Behind the twelve outer magnets of a magnetic coupling the flux must pass from each pole to the next, and this piece gives it that path. The magnets are 20° wide and 120 mm long, have an outer radius of 58.7 mm, and send roughly 0.65 T through their backs; they lie inside it, and it lies in a stainless sleeve whose threaded mouth, 126.4 mm clear, it must pass on its way in. It turns at 1,300 r/min with 130 N m at peak, potted dry in resin, and 100 are needed a year.

Flux capacity sets this piece, and strength hardly matters, so plain mild steel S235 is right; stainless 316 would not carry the flux at all. It is a ring turned from tube.

The bore is 117.6 mm, which leaves 0.1 mm of glue behind the magnets. The outside is 126 mm, close to the largest that still passes the sleeve's mouth. That gives a 4.2 mm wall. Half a pole's flux, 0.65 T over 10.2 mm, runs through it at about 1.6 T, below saturation; a 3 mm wall would need 2.2 T and choke the coupling.

It is as long as the magnets, 120 mm, so no part of a pole lacks a return path. The edges are broken by 0.5 mm to slide in without scraping off the glue. Zinc plating keeps it from rusting before it is potted.

The model, in CadQuery:

```python
"""Yoke."""

import cadquery as cq

MAGNET_T = 6
MAGNET_L = 120
OUTER_MAGNET_BORE = 105.4
MAGNET_GLUE = 0.1
YOKE_BORE, YOKE_D = OUTER_MAGNET_BORE + 2 * (MAGNET_T + MAGNET_GLUE), 126


def ring_of(bore, d, length, edge=0.3):
    return (
        cq.Workplane("XY")
        .circle(d / 2)
        .circle(bore / 2)
        .extrude(length)
        .edges("%CIRCLE")
        .chamfer(edge)
    )


result = ring_of(YOKE_BORE, YOKE_D, MAGNET_L, 0.5)
```
